Design the top plate of a school robot, which ties its chassis to a castor at the tail and carries the controller, a cell holder and up to 150 g of kit parts on M3 screws at 8 mm pitch. Take the origin over the wheel axle, x forward. The chassis top reaches back to x = -38 and bolts on at (-32, ±40) and (32, ±32). The controller's M3 screws are at (-80, ±24) and (14, ±24), with snap-in rests for 3.5 mm holes at (-32, ±16). Castor screws drop in at (-96, ±8). The cell holder hangs below on M3 screws driven upward at (-42.5, ±15), where the controller, 4 mm above, leaves no access for a nut. A leaning hand makes the castor push up 19 N at x = -99. The tyres' inner faces are at y = ±80. We build 3,000 a year.

The plate is a flat 136 x 88 mm sheet of 1.5 mm aluminium 5052 with cut corners. It has 137 round holes of 3.5 mm, which suit M3 screws and the snap-in rests, so it is turret punched and then powder coated.

Behind the chassis screws it works as a cantilever. At x = -32 the castor's 19 N has a lever of 67 mm, and nine holes leave 56.5 mm of width. That gives 60 MPa, well under the yield of about 160 MPa.

The holder screws can't have loose nuts under the controller, so two 4.2 mm holes take self-clinching nuts. They are masked during coating, because the nuts must grip bare metal. The neighbouring grid holes are left out there.

The controller's front screws fall between grid columns, so each gets a short slot. Longer slots along the edges let kit parts sit off the pitch.

The model, in CadQuery:

```python
"""Deck."""

import cadquery as cq

SIDES = (-1, 1)  # right, left
GRID = 8
SHEET = 1.5
CLINCH_HOLE = 4.2  # for a self-clinching nut M3; hole and seat are masked in coating, so that it goes into bare metal
DECK_FRONT, DECK_REAR, DECK_W = 36, -100, 88
DECK_FRONT_CUT, DECK_REAR_CUT, DECK_R = 8, 10, 4
DECK_HOLE = 3.5
DECK_ROWS = {0: range(-12, 5), 1: range(-12, 5), 2: (*range(-12, -6), *range(-4, 4)), 3: (*range(-12, 1), 3), 4: (-10, 2, 3, 4), 5: (*range(-10, -1), 2, 3)}  # row: columns of holes, on both sides
DECK_LONG_SLOTS = [(4, -9, -6), (4, -3, 1), (5, -1, 1)]  # row, from column, to column
BOARD_SLOT = (3, 1, 2)  # in deck and chassis, under the controller's front screws
CROSS_SLOT = (4, 2, 3)  # column, from row, to row
CORNER_SLOT, CORNER_SLOT_L = (-90, 38), 8
HOLDER_X = -42.5
CELL_PITCH = 15
HOLDER_SCREWS = [(HOLDER_X, side * CELL_PITCH) for side in SIDES]


def grid_slot(row, first, last, side):
    """Middle and length between centres of a slot along x."""
    return ((first + last) / 2 * GRID, side * row * GRID), (last - first) * GRID


def deck_holes():
    return sorted({(column * GRID, side * row * GRID) for row, columns in DECK_ROWS.items() for column in columns for side in SIDES})


def deck_slots():
    """Middle, length between centres and angle of each slot."""
    column, first, last = CROSS_SLOT
    slots = [(*grid_slot(*slot, side), 0) for slot in (*DECK_LONG_SLOTS, BOARD_SLOT) for side in SIDES]
    slots += [((column * GRID, side * (first + last) / 2 * GRID), (last - first) * GRID, 90) for side in SIDES]
    return slots + [((CORNER_SLOT[0], side * CORNER_SLOT[1]), CORNER_SLOT_L - DECK_HOLE, side * 45) for side in SIDES]


def deck_corners():
    right = [(DECK_REAR, DECK_REAR_CUT - DECK_W / 2), (DECK_REAR + DECK_REAR_CUT, -DECK_W / 2), (DECK_FRONT - DECK_FRONT_CUT, -DECK_W / 2), (DECK_FRONT, DECK_FRONT_CUT - DECK_W / 2)]
    return right + [(x, -y) for x, y in reversed(right)]


deck = (
    cq.Workplane("XY")
    .polyline(deck_corners())
    .close()
    .extrude(SHEET)
    .edges("|Z")
    .fillet(DECK_R)
    .faces(">Z")
    .workplane(origin=(0, 0, SHEET))
    .pushPoints(deck_holes())
    .hole(DECK_HOLE)
    .faces(">Z")
    .workplane(origin=(0, 0, SHEET))
    .pushPoints(HOLDER_SCREWS)
    .hole(CLINCH_HOLE)
)
for middle, length, angle in deck_slots():
    deck = (
        deck.faces(">Z")
        .workplane(origin=(0, 0, SHEET))
        .center(*middle)
        .slot2D(length + DECK_HOLE, DECK_HOLE, angle)
        .cutThruAll()
    )

result = deck
```
